A robot arm's floor stand, 300 a year, needs the plate that ties it to an indoor concrete floor with M16 anchors, within a space of 500 × 750 mm. Measured from the plate's middle, a square steel tube, 230 mm outside with a 6 mm wall, stands upright on it, and four 12 mm ribs run along the longer direction from 115 to 270 mm, 92 mm to either side of the middle line; the finished stand is washed and powder coated as one piece. When the arm runs into an end stop, the tube tips the plate with 5 kNm for some milliseconds, in any direction.

The plate has to spread a 5 kNm tipping moment to four anchors and weld to a steel tube, so it is S235, laser cut. It measures 430 × 660 × 20 mm. The 18 mm anchor holes lie at ±180 and ±295 mm, outside the ribs' ends and 35 mm from each edge.

Tipping the short way is worse: the far pair pulls 5,000 / (0.180 + 0.215) = 12.7 kN, 65 mm from the tube's face. Counting only a 230 mm wide strip, that bends the plate with 823 Nm, or 54 MPa. The floor pushes back just as hard under the opposite edge, 100 mm from the tube's face, and bends the same width there with 1,270 Nm, or 83 MPa; S235 of this thickness yields at 225 MPa.

The tube's lower end would be closed by the plate and hold washing liquid, so a 30 mm hole in the middle drains it before coating. The upper outline and the anchor holes get a 1 mm chamfer on the mill, and the corners a 10 mm radius.

CAD program (CadQuery, mm):

```python
"""Foot plate."""

import cadquery as cq

FOOT_PLATE = (430, 660, 20)
FOOT_PLATE_R = 10
PLATE_EDGE = 1  # the chamfer on the upper outline and the anchor holes
ANCHORS = [(180, 295), (-180, 295), (-180, -295), (180, -295)]
ANCHOR_D, VENT_D = 18, 30

plate = (
    cq.Workplane("XY")
    .box(*FOOT_PLATE, centered=(True, True, False))
    .edges("|Z")
    .fillet(FOOT_PLATE_R)
    .faces(">Z")
    .workplane()
    .pushPoints(ANCHORS)
    .hole(ANCHOR_D)
    .faces(">Z")
    .edges()
    .chamfer(PLATE_EDGE)
    .faces(">Z")
    .workplane()
    .hole(VENT_D)
)

result = plate
```
